This part joins the four wheel drives of a small indoor robot and carries everything above them; five are needed a year. Measured from the robot's centre, a drive hangs under each of the four sides, held by 2 mm screws 10 mm to either side of its axis, 22.5 and 33 mm out. Each drive has a raised block 16 mm wide that starts 37.65 mm out, then a 38 mm wheel whose axle lies 5.5 mm below this part. The motors' sockets stand up through the middle, 11 to 16 mm out and 12 mm wide. M3 screws to the upper frame pass at (±28, ±36), and 2 mm screws to two battery trays at (±33, ±24.5). In the worst case each wheel pushes up with 25 N, 62 mm out. The wheels must stay in one plane. Keep within a 120 mm circle.

Four wheels in one plane call for a part that is flat from the start, so this is 3 mm acrylic sheet, and one laser cut makes the outline and all 24 holes.

Each side has a notch 40 mm wide that begins 37.5 mm out. It clears the drive's raised block by 0.15 mm, so its edge also locates the drive. At the plate's underside the wheel is 36.4 mm wide, which leaves 1.8 mm on each side.

A 36 mm square window with R8 corners lets the motor sockets through. Between the drive screws' holes and the window or the notch, 3.3 mm of sheet remains.

A wheel's 25 N acts 24.5 mm beyond the notch's edge and so brings 612 N·mm into the plate. The two rows of screws spread it. Holes are 2.4 mm for the 2 mm screws and 3.4 mm for M3. The plate's sharp tips are rounded to R1.

The part in CadQuery (millimetres):

```python
"""Base plate."""

import cadquery as cq

BODY_W = 104
BODY_FACE = 40
PLATE_T = 3
NOTCH_AT = 37.5
PLATE_TIP_R = 1
WINDOW, WINDOW_R = 36, 8  # for the encoder plugs
M2_CLEAR, M3_CLEAR = 2.4, 3.4
BRACKET_SCREW_X, BRACKET_SCREW_ROWS = 10, (22.5, 33)
CELL_AT = 28
CRADLE_SCREW_X = 5
CRADLE_SCREW_Y = 24.5
SPACER_X, SPACER_Y = 28, 36
SPACERS = [(sx * SPACER_X, sy * SPACER_Y) for sx, sy in ((1, -1), (1, 1), (-1, 1), (-1, -1))]
CRADLE_SCREWS = [(sx * (CELL_AT + CRADLE_SCREW_X), sy * CRADLE_SCREW_Y) for sx in (1, -1) for sy in (1, -1)]
BRACKET_HOLES = [(side * BRACKET_SCREW_X, -row) for row in BRACKET_SCREW_ROWS for side in (1, -1)]


def on_four_sides(points):
    return (
        [(x, y) for x, y in points]
        + [(-y, x) for x, y in points]
        + [(-x, -y) for x, y in points]
        + [(y, -x) for x, y in points]
    )


def plate_outline():
    tip, side = BODY_W / 2, BODY_FACE / 2
    return on_four_sides([(NOTCH_AT, side), (tip, side), (side, tip), (side, NOTCH_AT)])


window = cq.Workplane("XY").rect(WINDOW, WINDOW).extrude(PLATE_T).edges("|Z").fillet(WINDOW_R)

plate = (
    cq.Workplane("XY")
    .polyline(plate_outline())
    .close()
    .extrude(PLATE_T)
    .edges("|Z")
    .fillet(PLATE_TIP_R)
    .cut(window)
    .faces(">Z")
    .workplane(origin=(0, 0, 0))
    .pushPoints(SPACERS)
    .hole(M3_CLEAR)
    .pushPoints(on_four_sides(BRACKET_HOLES))
    .hole(M2_CLEAR)
    .pushPoints(CRADLE_SCREWS)
    .hole(M2_CLEAR)
)

result = plate
```
